- Clamps a plain 12.7 mm brass shaft into a notched steel jaw, so that an actuator can turn it by friction: 7 N m at most, without slip.
- Datum: the shaft's axis. The bolt lies in a plane square to it; x points away from the nuts.
- The jaw bears on the shaft from the -x side with two faces at 45 degrees.
- Both legs pass through 5.4 mm holes at y ±13.5, in the jaw's web (outer face x -18) and then in a lever's 2.3 mm foot.
- M5 lock nuts, 6.2 mm high, are tightened to 3 N m, which gives 2.2 kN a leg. They are slackened and retightened during fitting.
- A plastic wall stands at x 19.
- Plant-room damp.
- 5,000 yearly.

Friction has to carry 7 N m, so the bolt gets a 90 degree vee to match the jaw. The two legs pull 4.4 kN, and each of the four contact lines then carries 3.1 kN. At a friction of 0.12 that holds 4 x 3,100 x 0.00635 x 0.12 = 9.5 N m. A plain U would touch along one line on its side.

The shaft touches each straight 8.85 mm from the vee's corner. A bend radius of 7.5 mm starts the straight at 7.5 mm, so the contact stays on it.

The legs pull 7.2 mm outside the contact lines, which bends the rod by up to 16 N m before the jaw's holes prop it. A 5 mm mild steel rod gives way at about 5 N m. Hence 42CrMo4: threaded, bent soft, then hardened and tempered to 33 to 38 HRC, where the rod gives way at about 19 N m, and zinc plated. Harder steel cracks more readily under a standing pull from the hydrogen that plating leaves in it, so the bolt is kept to that range and baked straight after plating. The threads are 24 mm long and run through the jaw's web to 3.6 mm beyond it, so the nuts can always draw up.

The part in CadQuery (millimetres):

```python
"""V-bolt."""

import math
import cadquery as cq

SHAFT_D = 12.7
BOLT_D = 5
BOLT_Y = 13.5
BOLT_END = -36.5
BOLT_R = 7.5
BOLT_APEX = (SHAFT_D + BOLT_D) / 2 * math.sqrt(2)

knee = BOLT_APEX - BOLT_Y
knee_t = BOLT_R * math.tan(math.radians(22.5))  # corner to tangent point
knee_d = knee_t / math.sqrt(2)
apex_d = BOLT_R / math.sqrt(2)

path = (
    cq.Workplane("XY")
    .moveTo(BOLT_END, -BOLT_Y)
    .lineTo(knee - knee_t, -BOLT_Y)
    .tangentArcPoint((knee + knee_d, -BOLT_Y + knee_d), relative=False)
    .lineTo(BOLT_APEX - apex_d, -apex_d)
    .tangentArcPoint((BOLT_APEX - apex_d, apex_d), relative=False)
    .lineTo(knee + knee_d, BOLT_Y - knee_d)
    .tangentArcPoint((knee - knee_t, BOLT_Y), relative=False)
    .lineTo(BOLT_END, BOLT_Y)
)

bolt = (
    cq.Workplane("YZ", origin=(BOLT_END, -BOLT_Y, 0))
    .circle(BOLT_D / 2)
    .sweep(path)
    .faces("<X")
    .edges()
    .chamfer(0.5)
)

result = bolt
```
